This part joins a tamper's foot plate to the piston that drives it, and passes on about 1,350 blows a minute of up to 17 J (estimated) in wet, gritty soil. Measured down from the piston's shoulder, which is 42 mm across and seats on it, the piston's M30 x 2 stud is 39 mm long and carries a 27 x 2.5 mm O-ring in a groove 4 mm wide, with a 27 mm root, directly below the shoulder; the joint is tightened to 678 N·m, and the foot must be held against that with a spanner. The plate is S355, 100 mm square and 12 mm thick, with a central recess 20 mm across and 2.2 mm deep; 400 bosses are needed a year.

The plate is S355, so the boss is too: the two weld readily. It is turned, its flats are milled, and after welding it is painted with the thread, the O-ring's bore and the piston's 42 mm seat masked: paint under the shoulder would creep and let the preload go.

A 19.9 mm dowel, 2 mm long, centres it in the recess. A 4 mm bevel round the foot of the 57 mm body lets an all-round fillet weld of leg 10 reach the root.

The hole is 46 mm deep, 7 mm more than the stud, and about 32 mm of thread engages. That carries the preload of 678 / (0.2 × 0.030) = 113 kN. At 58 mm of height the thread starts 18 mm above the plate, away from the weld's heat. The mouth is bored to 31 mm, which squeezes the O-ring from 2.5 to 2.0 mm, or 20%.

Two flats 50 mm apart take the spanner. They also start 18 mm up, clear of the weld.

CAD program (CadQuery, mm):

```python
"""Foot boss. z = 0 is the plate's top face and z points up; the piston's shoulder seats at z = 58."""

import cadquery as cq

SLIP = 0.1
BOSS_D, BOSS_L, BOSS_AF, BOSS_FLAT_L = 57, 58, 50, 40
FOOT_THREAD = 30
BOSS_SEAL_D, BOSS_SEAL_L, BOSS_DEPTH = 31, 6, 46
DOWEL_D, DOWEL_L, WELD_BEVEL = 20, 2, 4  # the boss is centred in a recess of the plate, and welded with a fillet of leg 10 over its bevel
BOSS_RELIEF = (BOSS_SEAL_D, BOSS_L - BOSS_DEPTH, BOSS_L - BOSS_DEPTH + 6)


def spanner_flats(across, z, length):
    return (
        cq.Workplane("XY", origin=(0, 0, z))
        .pushPoints([(-across, 0), (across, 0)])
        .rect(across, 2 * across)
        .extrude(length)
    )


def boss_bore(thread):
    """thread: the major diameter as drawn, or the core as bored."""
    seal_z, floor = BOSS_L - BOSS_SEAL_L, BOSS_L - BOSS_DEPTH
    relief_d, relief_start, relief_end = BOSS_RELIEF
    mouth = 0.7
    points = [
        (0, floor),
        (relief_d / 2, relief_start),
        (relief_d / 2, relief_end),
        (thread / 2, relief_end),
        (thread / 2, seal_z + 1 - (BOSS_SEAL_D - thread) / 2),
        (BOSS_SEAL_D / 2, seal_z + 1),
        (BOSS_SEAL_D / 2, BOSS_L - mouth),
        (BOSS_SEAL_D / 2 + mouth, BOSS_L),
        (0, BOSS_L),
    ]
    return cq.Workplane("XZ").polyline(points).close().revolve(360, (0, 0, 0), (0, 1, 0))


dowel = (
    cq.Workplane("XY")
    .circle((DOWEL_D - SLIP) / 2)
    .extrude(-DOWEL_L)
    .faces("<Z")
    .chamfer(0.5)
)

boss = (
    cq.Workplane("XY")
    .circle(BOSS_D / 2)
    .extrude(BOSS_L)
    .faces("<Z")
    .chamfer(WELD_BEVEL)
    .faces(">Z")
    .chamfer(0.5)
    .union(dowel)
    .cut(boss_bore(FOOT_THREAD))
    .cut(spanner_flats(BOSS_AF, BOSS_L - BOSS_FLAT_L, BOSS_FLAT_L))
)

result = boss
```
